A sideboard stands on a low welded steel frame, and this is the rail along its front or rear. Each frame has two, so we need 1,000 a year.

The rail joins two legs of 40 mm square tube whose facing sides are 1,620 mm apart, and its ends are welded against them all round. A cross rail of the same tube is welded to its inner side at mid-length. Four small steel tabs, 3 mm thick, are welded flush with its upper edge at 250 and 740 mm either side of the middle. The cabinet's flat bottom lies on top.

Its share of the loaded cabinet is 1,020 N, spread along the length. The glued case above adds stiffness, but the rail should be strong enough without it. Keep at least 80 mm free below; the cabinet's underside is 140 mm from the floor. Floors get mopped, and the frame is painted in an oven after welding.

This is a long, lightly loaded beam that must weld easily. I use 40 mm square tube in S235 steel with a 1.2 mm wall, matching the legs so that the faces can be ground flush. It leaves 100 mm free below.

The bending moment is 1,020 x 1,620 / 8 = 207,000 Nmm. Over a section modulus of about 2,200 mm³ that gives 94 N/mm², against a yield of 235. Alone the rail would sag about 6 mm, and the case above reduces that. A 30 mm tube with the same wall would also be strong enough, but would sag 14 mm.

The ends are plain square saw cuts, 1,620 mm apart, which suit a welding jig. Welding closes both ends, so a 4 mm hole in the upper wall at mid-length lets hot air out during welding and in the oven. The cabinet's bottom hides it. Powder coat goes on after the last weld.

CAD program (CadQuery, mm):

```python
"""Long base rail, for front or rear. x runs along it, z is up, and the origin is its middle"""

import cadquery as cq

WIDTH = 1700
TUBE = 40
TUBE_R = 2
WALL = 1.2
VENT_D = 4  # lets the air out of the rails in welding and in the oven
LONG_RAIL_L = WIDTH - 2 * TUBE


def make_tube(length):
    bore = (
        cq.Workplane("XY")
        .box(length, TUBE - 2 * WALL, TUBE - 2 * WALL)
        .edges("|X")
        .fillet(TUBE_R - WALL)
    )
    return cq.Workplane("XY").box(length, TUBE, TUBE).edges("|X").fillet(TUBE_R).cut(bore)


result = (
    make_tube(LONG_RAIL_L)
    .faces(">Z")
    .workplane(origin=(0, 0, TUBE / 2))
    .hole(VENT_D, TUBE / 2)
)
```
